Lens motors need something to clamp to. This bracket carries two short 15 mm rods under a cinema lens, in front of the camera's base plate.

Datum: the underside of the base plate at its front end, on the centre line.
- The plate's front face has two M3 threads, 7 mm deep, at x = ±12 and 5.5 mm up. The plate is 11 mm thick.
- Rod axes lie at x = ±30 and 12 mm up, parallel to the lens.
- The rods are 40 mm long and start at the plate's front face. A motor's clamp needs 22 mm of free rod.
- The lens is up to 84 mm in diameter, with its axis 71 mm up.
- Nothing may hang below the plate's underside.

A motor weighs 130 g and pushes the lens ring with about 10 N. The rods stay in for good. We build 50 a year.

The rods must stay parallel to the lens under a sideways push, so both bores belong in one stiff block. I mill it from 6061 bar, 12 mm thick, with every hole square to the same face and drilled in one set-up.

The thickness gives each rod a 12 mm glued seat and leaves 28 mm free, enough for the 22 mm clamp. The bores are 15.15 mm for the glue film.

The block is 81 mm wide. Round each rod it rises to 22.5 mm, which leaves at least 2.9 mm of wall and stays 6.5 mm under the largest lens. Between the rods it drops to the plate's 11 mm, because metal above the screws would carry nothing. Its underside is level with the plate's.

Two 3.2 mm holes take the M3 screws, their heads let in by 2 mm. The outer corners are rounded by 9 mm, as hands reach past them to the lens.

CAD program (FreeCAD, mm):

```python
"""Rod bridge. Y = 0 is the base plate's front face, the lens lies towards -Y, and the plate's underside (the brief's datum) is at Z = -54."""

import FreeCAD as App
import Part
from FreeCAD import Vector

AFT = Vector(0, 1, 0)
SIDES = (1, -1)


def both_sides(half):
    """An outline from its half on the +x side."""
    return half + [(-x, *rest) for x, *rest in reversed(half)]


GLUE = 0.15
CAGE_TUBE = 15
CAMERA_Z = (-43, 77)
PLATE_Z = -54
RAIL_X = 30
RAIL_Z = -42
BRIDGE_T = 12
BRIDGE_SCREWS = [(s * 12, -48.5) for s in SIDES]
# diameter, depth, start point
BRIDGE_BORES = [*[(CAGE_TUBE + GLUE, BRIDGE_T, Vector(s * RAIL_X, -BRIDGE_T, RAIL_Z)) for s in SIDES],
                *[(6, 2, Vector(x, -BRIDGE_T, z)) for x, z in BRIDGE_SCREWS],
                *[(3.2, BRIDGE_T, Vector(x, -BRIDGE_T, z)) for x, z in BRIDGE_SCREWS]]


def slab(points, thickness):
    """A polygon; a third number rounds that corner."""
    corners = [Vector(p[0], 0, p[1]) for p in points]
    shape = Part.Face(Part.makePolygon(corners + corners[:1])).extrude(AFT * -thickness)
    for x, z, radius in points:
        middle = Vector(x, -thickness / 2, z)
        edges = [e for e in shape.Edges if e.CenterOfMass.distanceToPoint(middle) < 0.001]
        shape = shape.makeFillet(radius, edges)
    return shape


def drill(shape, table):
    for d, depth, at in table:
        shape = shape.cut(Part.makeCylinder(d / 2, depth, at, AFT))
    return shape


piece = slab(both_sides([(RAIL_X + 10.5, PLATE_Z, 9), (RAIL_X + 10.5, RAIL_Z + 10.5, 9), (RAIL_X - 7, RAIL_Z + 10.5, 6), (RAIL_X - 15, CAMERA_Z[0], 5)]), BRIDGE_T)
piece = drill(piece, BRIDGE_BORES)

result = piece.removeSplitter()
Part.show(result)
```
